Six bars cross the bottom of a wafer scrubber's cabinet from front to back, and the power supply, vacuum tank and valve panels stand on them.

- Each bar rests on two frame rails, 31.75 wide and 839.25 apart between centres. y counts from midway, positive to the back.
- The supply has 5.5 holes over two bars, at y -382.5 and -147.5.
- The valve panels have theirs at y -382.5, and the tank at y -147.5 and 62.5. All are on the bars' centre lines.
- The supply is the heaviest, an estimated 12 kg on two bars, or 60 N each.
- The cabinet's skin leaves 911 from front to back.
- Units must come off from above, without reaching under the bar.
- Make 240 a year, all alike. They are wiped with alcohol and water.

Three hole positions cover every unit, so all six bars get the same three M5 threads, and any bar fits any place. The threads are in the top wall of the tube. At 3 thick it gives 3.75 turns, so a unit is unscrewed from above and no nut has to be held below.

The bar is S235 square tube, 25.4 x 3. Under 60 N at mid-span it sags 60 x 839³ / (48 x 210 000 x 20 700) = 0.17 mm, so a larger tube would gain nothing.

It is 871 long, which takes it across the full width of both rails and flush with their outer sides. Each end then has 31.75 of rail under it to weld to, and at least 20 remains to the skin at front and back.

It is sawn square, drilled and tapped in a jig, then powder coated with the welded frame, with its threads masked.

The model, in CadQuery:

```python
"""Base bar."""

import cadquery as cq

BAR = 25.4
TUBE_WALL = 3
TUBE_CORNER = 1.5
DEPTH = 915
MID_Y = DEPTH / 2
INSET = 22
BAR_HOLES_Y = (75, 310, 520)

LENGTH = DEPTH - 2 * INSET
BORE = BAR - 2 * TUBE_WALL

bore = cq.Workplane("XY").box(BORE, LENGTH, BORE).edges("|Y").fillet(TUBE_CORNER)

holes = (
    cq.Workplane("XY")
    .pushPoints([(0, y - MID_Y) for y in BAR_HOLES_Y])
    .circle(5 / 2)
    .extrude(BAR)
)

result = (
    cq.Workplane("XY")
    .box(BAR, LENGTH, BAR)
    .edges("|Y")
    .fillet(TUBE_WALL + TUBE_CORNER)
    .cut(bore)
    .cut(holes)
)
```
